This part joins a drone's arm tube to its fold hinge. Datum: fold axis; x along the arm, z up, with the arm raised 5 degrees.

- Turns between cheeks 21 mm apart, on a 6 mm pin in two flanged bushes: 8 mm outside, 5 mm long, flanges 11 x 1 mm.
- Upper stop: an upright bulkhead 17.5 mm inboard of the axis, free from 12 mm above it. Lower stop, after 90 degrees: the cheeks' underside, 5.9 mm from the axis.
- Holds a 35 mm thin-walled tube, its axis 3 mm above the fold axis; the tube must be replaceable. An M3 nut is bonded inside the tube, at the top, 9 mm from its end.
- Carries a 4 x 16 mm catch pin at x -11.9, z 18.6, reached by a hook 7 mm wide.
- Load: 158 N upward, 398 mm out.
- Two 4.5 mm leads and a signal lead pass from hinge to tube.
- Outdoors; 1,200 a year.

The load gives 63 N m, which has to leave through a small stop, so the part is milled from 7075.

A beak above the axis meets the bulkhead 17.8 mm up: 3.54 kN. It is forked by an 8 mm slot for the hook, and the two faces left give 46 mm², or 77 MPa. The catch pin crosses the fork.

Below the beak, a hub of 6 mm radius takes the bushes. With their flanges, its 18.9 mm width leaves 0.1 mm of end play. The space between hub and beak becomes an 18 x 9 mm window for the leads, and the round hub gives them no edge to catch on. The end wall's face, 6 mm out, is the lower stop.

The tube sits 47 mm deep in a 35.1 mm bore with walls of about 2 mm. A slit underneath and two M3 pinch screws in a lug close it. A third screw on top goes through the tube's wall into the bonded nut, so the tube can't turn or pull out.

The model, in CadQuery:

```python
"""Arm socket."""

import math
import cadquery as cq

M3_CLEAR = 3.2
LEAD_IN, PIN_LEAD_IN = 0.5, 0.3
DIHEDRAL = 5
CHANNEL_W = 21
INSIDE_R = 3.2
STOP_X = -17.5
DUCT = (18, 10)
BUSH_D = 8
FLANGE_T = 1
END_PLAY = 0.1
CATCH_AT = (-13.5, 17.5)
CATCH_L = 16
CATCH_HOLE = 4.05
CATCH_VENT = 2
ARM_RISE = 3
SOCKET_D, SOCKET_BORE = 39, 35.1
SOCKET_START, SOCKET_FLOOR, SOCKET_END = 6, 11, 58
TONGUE_W = CHANNEL_W - 2 * FLANGE_T - END_PLAY
HUB_R, BEAK_BOTTOM, BEAK_ROOT, BEAK_TOP = 6, 15, 20, 22.3  # the motor wires pass between hub and beak
FORK_W, FORK_END = 8, 0  # for the hook
LUG_START, LUG_W, LUG_OUT, LUG_FILLET = 36, 10, 25.5, 4.2
PINCH_AT, PINCH_OUT, PINCH_SEAT = (41.5, 52.5), 22, 6
SLIT_W, SAW_D, SAW_OUT = 1.2, 40, 32  # the slit runs out on the saw's radius
TUBE_SCREW_AT, TUBE_SCREW_SEAT = 20, 19.2
SIDES = (-1, 1)


def turned(x, y, angle):
    c, s = math.cos(math.radians(angle)), math.sin(math.radians(angle))
    return x * c - y * s, x * s + y * c


def tan(angle):
    return math.tan(math.radians(angle))


def socket_bore(d, depth, lead_in=LEAD_IN):
    """A flat-bottomed bore from z = 0 down, with its lead-in."""
    profile = [(0, 0), (d / 2 + lead_in, 0), (d / 2, -lead_in), (d / 2, -depth), (0, -depth)]
    return cq.Workplane("XZ").polyline(profile).close().revolve(360, (0, 0), (0, 1))


def on_arm(x, z):
    """A point of the hinge, in the raised arm's own directions."""
    return turned(x, z, -DIHEDRAL)


def beak():
    """The beak carries the catch pin, and its end is the upper stop: thrust presses it on the bulkhead, so that the latch carries no flight load."""
    def end(z):
        return STOP_X / math.cos(math.radians(DIHEDRAL)) + z * tan(DIHEDRAL), z

    rounded = [(-2, BEAK_ROOT, 6), (-9, BEAK_TOP, 6), (*end(BEAK_TOP), 1), (*end(BEAK_BOTTOM), 2)]
    corners = [(SOCKET_START, BEAK_BOTTOM), (SOCKET_START, BEAK_ROOT)] + [c[:2] for c in rounded]
    body = cq.Workplane("XZ", origin=(0, TONGUE_W / 2, 0)).polyline(corners).close().extrude(TONGUE_W)
    for x, z, radius in rounded:
        body = body.edges("|Y").edges(cq.selectors.NearestToPointSelector((x, 0, z))).fillet(radius)
    return body


def hub():
    return (
        cq.Workplane("XZ", origin=(0, TONGUE_W / 2, 0))
        .moveTo(SOCKET_START, -HUB_R)
        .lineTo(SOCKET_START, HUB_R)
        .lineTo(0, HUB_R)
        .threePointArc((-HUB_R, 0), (0, -HUB_R))
        .close()
        .extrude(TONGUE_W)
    )


def wire_window():
    """In the socket's end wall, between hub and beak."""
    return (
        cq.Workplane("YZ", origin=(SOCKET_START, 0, (HUB_R + BEAK_BOTTOM) / 2))
        .rect(DUCT[0], BEAK_BOTTOM - HUB_R)
        .extrude(SOCKET_FLOOR - SOCKET_START)
        .edges("|X")
        .fillet(INSIDE_R)
    )


def socket_mouth():
    """Barrel and pinch lug."""
    length = SOCKET_END - LUG_START
    across = cq.Workplane("YZ", origin=(LUG_START, 0, ARM_RISE))
    lug = across.center(0, -LUG_OUT / 2).rect(LUG_W, LUG_OUT).extrude(length)
    barrel = cq.Workplane("YZ", origin=(LUG_START, 0, ARM_RISE)).circle(SOCKET_D / 2).extrude(length)
    return (
        barrel.union(lug)
        .edges("|X")
        .edges(cq.selectors.BoxSelector(
            (LUG_START, -LUG_W, ARM_RISE + 1 - LUG_OUT), (SOCKET_END, LUG_W, ARM_RISE - 1)
        ))
        .fillet(LUG_FILLET)
    )


catch_x, catch_z = on_arm(*CATCH_AT)
socket = (
    cq.Workplane("YZ", origin=(SOCKET_START, 0, ARM_RISE))
    .circle(SOCKET_D / 2)
    .extrude(LUG_START - SOCKET_START)
    .union(socket_mouth())
    .union(hub())
    .union(beak())
)
socket = socket.cut(
    cq.Workplane("XY")
    .box(SOCKET_D, FORK_W, SOCKET_D, centered=(False, True, False))
    .translate((FORK_END - SOCKET_D, 0, BEAK_BOTTOM))
)
for s in SIDES:
    socket = socket.cut(
        socket_bore(BUSH_D, TONGUE_W, PIN_LEAD_IN)
        .translate((0, 0, TONGUE_W / 2))
        .rotate((0, 0, 0), (1, 0, 0), 90 * s)
    )
socket = socket.cut(
    socket_bore(CATCH_HOLE, (TONGUE_W + CATCH_L) / 2, PIN_LEAD_IN)
    .rotate((0, 0, 0), (1, 0, 0), -90)
    .translate((catch_x, TONGUE_W / 2, catch_z))
)
socket = socket.cut(
    cq.Workplane("XZ", origin=(catch_x, 0, catch_z)).circle(CATCH_VENT / 2).extrude(TONGUE_W)
)
socket = socket.cut(
    socket_bore(SOCKET_BORE, SOCKET_END - SOCKET_FLOOR)
    .rotate((0, 0, 0), (0, 1, 0), 90)
    .translate((SOCKET_END, 0, ARM_RISE))
)
socket = socket.cut(wire_window())
socket = socket.cut(
    cq.Workplane("XZ", origin=(SOCKET_END, SLIT_W / 2, ARM_RISE - SAW_OUT))
    .slot2D(2 * (SOCKET_END - LUG_START) + SAW_D, SAW_D)
    .extrude(SLIT_W)
)
for x in PINCH_AT:
    pinch = cq.Workplane("XZ", origin=(x, LUG_W / 2, ARM_RISE - PINCH_OUT))
    socket = (
        socket.cut(pinch.circle(PINCH_SEAT / 2).extrude(-LUG_W, combine=False))
        .cut(pinch.circle(M3_CLEAR / 2).extrude(LUG_W / 2, combine=False))
        .cut(pinch.circle(1.5).extrude(2 * LUG_W, combine=False))
    )
tube_screw_at = (TUBE_SCREW_AT, 0, ARM_RISE + TUBE_SCREW_SEAT)
socket = socket.cut(cq.Workplane("XY", origin=tube_screw_at).circle(PINCH_SEAT / 2).extrude(2))
socket = socket.cut(cq.Workplane("XY", origin=tube_screw_at).circle(M3_CLEAR / 2).extrude(-4))

result = socket
```
